Please design the joint between the crossbars and the long rails of an underwater vehicle's frame. Both are 20 mm square aluminium profiles with a 6 mm slot down the middle of each face, for M5 nuts.

Take the crossing of the two centrelines as datum. The rail butts against the crossbar's side, so it starts 10 mm from the datum. The upper and lower faces of both are flush, and your part lies on them. The crossbar's end and outer side are 10 mm beyond the datum; don't project past them. Along the crossbar you have 71 mm before the next fitting.

The worst case is hauling the vehicle out by its tether. One joint piece then carries 163 N along the rail and 10 N m in the plane of the faces. It lives in fresh and salt water. Sixty a year.

The faces are flush, so a flat L does the job, with no bend. It is laser-cut from 3 mm 5052 aluminium, which stands up to salt water, then tumbled.

Each arm is 19 mm wide, half a millimetre inside the profile on either side, and ends 67 mm from the datum, short of the next fitting. Two 5.5 mm holes per arm, at 21 and 57 mm, take M5 screws. The first lies 11 mm into the rail, so its nut has slot on both sides. The 36 mm between the holes turns the 10 N m into about 280 N at each screw.

Through a screw hole the arm has a modulus of about 176 mm³, so the bending stress is 10,000/176 = 57 MPa, well under the sheet's yield of about 190. The plate is symmetrical about its diagonal, so one shape fits left and right corners, above and below.

CAD program (build123d, mm):

```python
"""Corner plate. The origin is in line with the datum, but z = 0 is the profiles' face, 10 mm from it."""

from build123d import *

RAIL = 20
CORNER_T, CORNER_W, CORNER_HOLES = 3, 19, (21, 57)
CLEAR = {3: 3.4, 4: 4.5, 5: 5.5, 6: 6.6, 8: 9}


def outline(corners):
    """A polygon whose corners are (x, y) or (x, y, radius)."""
    area = sum(a[0] * b[1] - a[1] * b[0] for a, b in zip(corners, [*corners[1:], corners[0]]))
    with BuildSketch() as face:
        Polygon(*[c[:2] for c in corners[:: 1 if area > 0 else -1]], align=None)
        for x, y, radius in (c for c in corners if len(c) > 2):
            fillet(face.vertices().sort_by_distance((x, y, 0))[0], radius)
    return face.sketch


half, end = CORNER_W / 2, CORNER_HOLES[1] + RAIL / 2
with BuildPart() as plate:
    with BuildSketch():
        add(outline([(-half, -half, 2), (end, -half, 3), (end, half, 3), (half, half), (half, end, 3), (-half, end, 3)]))
        with Locations(*[p for d in CORNER_HOLES for p in ((d, 0), (0, d))]):
            Circle(CLEAR[5] / 2, mode=Mode.SUBTRACT)
    extrude(amount=CORNER_T)

result = plate.part
```
